Design the piece that closes the underside of a quadcopter arm and carries its landing foot. Take the rotor axis at the arm's lower rim as datum, x outboard, z up; mm.
- Arm rim: radius 14.4 round the axis; 16 wide at x=−15.5, widening 3° a side inboard. A body stub continues it from x=−55.15. Inner half-width 7.4 at x=−24, 8.3 at x=−50.
- Arm bosses for 1.4 screws: 3.2 across at x=−26 and −50, 4 across at x=14.1; ends at z=0.
- Foot: socket 8.05 across at its mouth, narrowing 0.55° a side, 8.3 deep, mouth z=−2.5; windows 4.2 wide on ±y, z=−4.3 to −6.5. Two slits on ±x, 1 wide and 6 deep, let its mouth spring. It must twist off.
- Lens: 5.2 body, 6.8 flange, at x=−38, flange resting on z=0.
- Motor: 8.5 across, x=−13.8, face z=4.8; it must not slide down. Its pinion is 4.64 across, its leads pass inboard.
- Gear wheel: 24.4 across, from z=0.6.

Landing load is 7 N up the foot. We need 400,000 a year.

The foot's load enters on the rotor axis, so a spigot stands there: 8 mm across, 8 mm long, hollow, with walls of about 1 mm. Four ribs spread its load into the tray. Two barbs stand 0.35 mm proud and snap into the foot's windows. They are round in plan, so a twist cams them out.

The rest is an ABS tray 2.5 mm deep with 1.0 mm walls, following the arm's rim. Injection moulding forms it in one shot, with two slides for the spigot. Two sockets 1 mm deep locate the inboard bosses, and four lips stand inside the arm's walls to keep the two shells in line. Left open, the gap between the two lips at x = −24 and the tray's own wall would be only 0.13 to 0.25 mm wide and about 0.75 mm deep, and the blade of steel that forms it would soon break. So plastic fills that gap up to z = 0. The rim is about 2.2 mm thick there, and a faint sink mark may show on its flank. Screw heads sink into wells from below.

A fence at x = −17 ends 0.15 mm under the motor's face and holds the motor up. It stands 0.3 mm clear of the pinion and keeps the leads away from it. The lens presses into a 5.14 mm hole.

CAD program (CadQuery, mm):

```python
"""Arm cover."""

import math
import cadquery as cq

WALL = 1.0
THIN_WALL = 0.9
DRAFT = 0.7  # degrees, on posts, ribs and the spigot's hollow
PLAY = 0.15  # between mouldings that nest
GRIP = 0.06
SMALL_SCREW = (1.4, 5)
CLEARANCE = 0.2
SMALL_BOSS_D, SMALL_WELL_D = 3.2, 3.1
POD_R, NECK_X, NECK_W, ARM_TAPER, ARM_BLANK = 14.4, -15.5, 16, 3, -88
LUG_X = 14.1
LUG_R = 2
SPOKES, SPOKE_L = 4, 11.5  # ribs round the spigot
ROOT_WALL, WALL_GROWTH = 1.9, 55  # the arm's side walls thicken inboard, over this length from the neck
COVER_H, COVER_BEVEL, COVER_END, COVER_FLOOR = 2.5, 1.5, -55, 1.0
COVER_SCREWS = (-26, -50)
LIP_XS, LIP_L, LIP_H = (-24, -50), 7, 1  # lips that stand inside the arm's walls
LENS_X = -38
LENS_D = 5.2
KEEPER_GAP = 0.15
FENCE_X, FENCE_W = -17, 6  # a fence under the motor's face keeps the motor up and its leads from the pinion
SPIGOT_D = 8
SPIGOT_L = 8
SPIGOT_TAPER = 0.55
HOOK_H = 0.35
HOOK_R = 2.4
HOOK_L = 1.8
HOOK_DEPTH = 2
MOTOR_Z = 4.8


def tan(degrees):
    return math.tan(math.radians(degrees))


def outline(corners, inset=0.0, z=0.0):
    """The wire inside an anticlockwise plan whose sides are moved in by inset."""
    points = [cq.Vector(x, y, z) for x, y, _ in corners]
    ways = [(b - a).normalized() for a, b in zip(points, points[1:] + points[:1])]
    rounds = []
    for k, (point, corner) in enumerate(zip(points, corners)):
        before, after = ways[k - 1], ways[k]
        turn = math.atan2(before.cross(after).z, before.dot(after))
        point = point + cq.Vector(0, 0, 1).cross(before + after) * (inset / (1 + before.dot(after)))
        radius = corner[2] and max(corner[2] - inset * math.copysign(1, turn), 0.3)
        reach, sag = radius * math.tan(abs(turn) / 2), radius * (1 / math.cos(turn / 2) - 1)
        rounds.append((point - before * reach, point + (after - before).normalized() * sag, point + after * reach))
    edges = []
    for (start, middle, end), following in zip(rounds, rounds[1:] + rounds[:1]):
        if (end - start).Length > 1e-6:
            edges.append(cq.Edge.makeThreePointArc(start, middle, end))
        if (following[0] - end).Length > 1e-6:
            edges.append(cq.Edge.makeLine(end, following[0]))
    return cq.Wire.assembleEdges(edges)


def post(x, y, root, tip, d, draft=DRAFT):
    """A round post, or the pin that cores a well: d across at its tip and wider toward its root."""
    height = abs(tip - root)
    return cq.Solid.makeCone(d / 2 + height * tan(draft), d / 2, height, cq.Vector(x, y, root), cq.Vector(0, 0, tip - root))


def rib(x, y, root, tip, length, width, draft=DRAFT):
    """A rib: length along x and width along y at its tip."""
    growth = 2 * (tip - root) * tan(draft)
    return (
        cq.Workplane("XY", origin=(x, y, root))
        .rect(length + growth, width + growth)
        .workplane(offset=tip - root)
        .rect(length, width)
        .loft(ruled=True)
    )


def brace(start, end, root, tip, width):
    """A rib between two points of the plan."""
    start, end = cq.Vector(*start, 0), cq.Vector(*end, 0)
    run = end - start
    angle = math.degrees(math.atan2(run.y, run.x))
    return rib(0, 0, root, tip, run.Length, width).rotate((0, 0, 0), (0, 0, 1), angle).translate(start + run * 0.5)


def arm_half_width(x):
    return NECK_W / 2 + (NECK_X - x) * tan(ARM_TAPER)


def arm_room(x):
    """Half the width between the arm's side walls."""
    return arm_half_width(x) - THIN_WALL - (ROOT_WALL - THIN_WALL) * (NECK_X - x) / WALL_GROWTH


def arm_plan(start=ARM_BLANK):
    """The tapering arm, which flares from its neck into the round pod."""
    flare = math.asin(POD_R / math.hypot(NECK_X, NECK_W / 2)) - math.atan2(NECK_W / 2, -NECK_X)
    half = [(start, arm_half_width(start), 0), (NECK_X, NECK_W / 2, 0), (POD_R, POD_R * math.tan(math.pi / 4 + flare / 2), POD_R)]
    return [(x, -y, r) for x, y, r in half] + half[::-1]


def tray_form(inset=0.0):
    """The arm's plan sunk to the cover's depth with a bevel round its flat."""
    wall_h = COVER_H - COVER_BEVEL
    shift = inset * tan(45 / 2)
    rings = [(0, inset), (wall_h - shift, inset + wall_h * tan(1)), (COVER_H - inset, COVER_BEVEL + shift)]
    return cq.Solid.makeLoft([outline(arm_plan(), back, -depth) for depth, back in rings], True)


floor = WALL - COVER_H

spoke = rib(SPIGOT_D / 2 + SPOKE_L / 2 - 1.5, 0, floor - 0.2, -0.2, SPOKE_L, WALL)
cover = spoke.rotate((0, 0, 0), (0, 0, 1), 45)
for k in range(1, SPOKES):
    cover = cover.union(spoke.rotate((0, 0, 0), (0, 0, 1), 45 + k * 360 / SPOKES))
cover = cover.intersect(tray_form(THIN_WALL / 2))

tray = cq.Workplane(obj=tray_form()).cut(tray_form(WALL))
cover = cover.union(tray).intersect(
    cq.Workplane("XY", origin=(COVER_END, 0, 0)).box(100, 100, 100, centered=(False, True, True))
)

cover = cover.union(rib(FENCE_X, 0, floor - 0.2, MOTOR_Z - KEEPER_GAP, WALL, FENCE_W))
for x in LIP_XS:
    for side in (1, -1):
        ends = [(x + reach, side * (arm_room(x + reach) - PLAY - WALL / 2)) for reach in (-LIP_L / 2, LIP_L / 2)]
        cover = cover.union(brace(*ends, floor - 0.2, LIP_H, WALL))

# the gap between the outboard lips and the tray's wall is too narrow for the mould's steel, so it is filled up to the rim
for side in (1, -1):
    ends = [(LIP_XS[0] + reach, side * arm_room(LIP_XS[0] + reach)) for reach in (-LIP_L / 2 - 0.2, LIP_L / 2 + 0.2)]
    cover = cover.union(brace(*ends, floor, 0, WALL / 2))

# screw wells, the ear under the lug, the collar for the lens and the spigot for the foot
for x in COVER_SCREWS:
    cover = cover.union(post(x, 0, floor - 0.2, COVER_FLOOR, SMALL_BOSS_D + PLAY + 2 * THIN_WALL))
ear = cq.Workplane(obj=post(LUG_X, 0, floor - 0.2, 0, SMALL_WELL_D + 2 * THIN_WALL)).intersect(tray_form(THIN_WALL / 2))
cover = (
    cover.union(ear)
    .union(post(LUG_X, 0, 0, -COVER_FLOOR, 2 * LUG_R - 0.05))
    .union(post(LENS_X, 0, floor - 0.2, 0, LENS_D + 2 * THIN_WALL))
)

spigot_tip_d = SPIGOT_D - 2 * SPIGOT_L * tan(SPIGOT_TAPER)
spigot = (
    cq.Workplane(obj=post(0, 0, -COVER_H, -COVER_H - SPIGOT_L, spigot_tip_d, SPIGOT_TAPER))
    .edges("<Z")
    .chamfer(0.5)
)
cover = cover.union(spigot)
for side in (1, -1):
    foot = cq.Vector(0, side * (SPIGOT_D / 2 + HOOK_H - HOOK_R), -COVER_H - HOOK_DEPTH - HOOK_L)
    cover = cover.union(cq.Solid.makeCone(HOOK_R - HOOK_H - 0.1, HOOK_R, HOOK_L, foot))
cover = cover.cut(post(0, 0, 0, WALL - COVER_H - SPIGOT_L, SPIGOT_D - 2 * WALL - 0.2))

underside = cq.Workplane(cq.Plane(origin=(0, 0, -COVER_H), xDir=(1, 0, 0), normal=(0, 0, -1)))
cover = (
    cover.copyWorkplane(underside)
    .pushPoints([(x, 0) for x in (*COVER_SCREWS, LUG_X)])
    .cboreHole(SMALL_SCREW[0] + CLEARANCE, SMALL_WELL_D, COVER_H - COVER_FLOOR, 4)
)
cover = (
    cover.copyWorkplane(cq.Workplane("XY", origin=(0, 0, COVER_FLOOR)))
    .pushPoints([(x, 0) for x in COVER_SCREWS])
    .hole(SMALL_BOSS_D + PLAY, COVER_FLOOR)
)
cover = (
    cover.copyWorkplane(cq.Workplane("XY"))
    .pushPoints([(LENS_X, 0)])
    .hole(LENS_D - GRIP, COVER_H + 1)
)

result = cover
```
